A solvent bottle must draw in air as it empties, yet keep its vapour. Design the moving element of the air valve, 20,000 a year.

- It closes upward against a PEEK ring seat, 6.5 mm inside and 7 mm outside. Within the ring the seat is dished, 0.6 mm deep, to a 3.4 mm hole
- A fixed post, 1.6 mm across, points up at the seat's centre and ends 0.25 mm below the seat's plane
- The chamber round it is 8.36 mm across; air must get past the element's edge
- Shut at rest, open at 0.5 to 5 kPa of vacuum below it, tight against 10 kPa from below
- Methanol and acetonitrile vapour; 121 °C autoclave
- Assembly should not depend on which way up it goes

A plain disc does the whole job: spring, seal and hinge. It is 0.5 mm thick in a gap of 0.25 mm, so the post bows it 0.25 mm into the ring and it bears all round at rest. Vacuum folds it down on both sides of the post. At 1.5 kPa the air pushes on the seat's area with 0.0015 × 33 = 0.05 N; that it opens there is an estimate to be tested. Pressure from below presses it onto the ring, and the dish backs it.

At 8 mm across it has 0.18 mm of play a side in the chamber. Pushed fully to one side, it still reaches 0.3 mm past the ring. The free edge also gives it room to swell without buckling.

FKM swells in methanol and acetonitrile, so the rubber is FFKM, soft at 55 Shore A. The disc is die-cut from smooth sheet. Both faces can seal, and the cut edge never has to.

CAD program (OpenSCAD, mm):

```openscad
// Valve membrane. z = 0 is the face that lies on the seat. Post and seat bow it by 0.25 mm; it is drawn flat.

$fn = 96;

MEMBRANE_D = 8;
MEMBRANE_T = 0.5;

// a plain disc, alike on both faces and free at its edge
translate([0, 0, -MEMBRANE_T])
    cylinder(d = MEMBRANE_D, h = MEMBRANE_T);
```
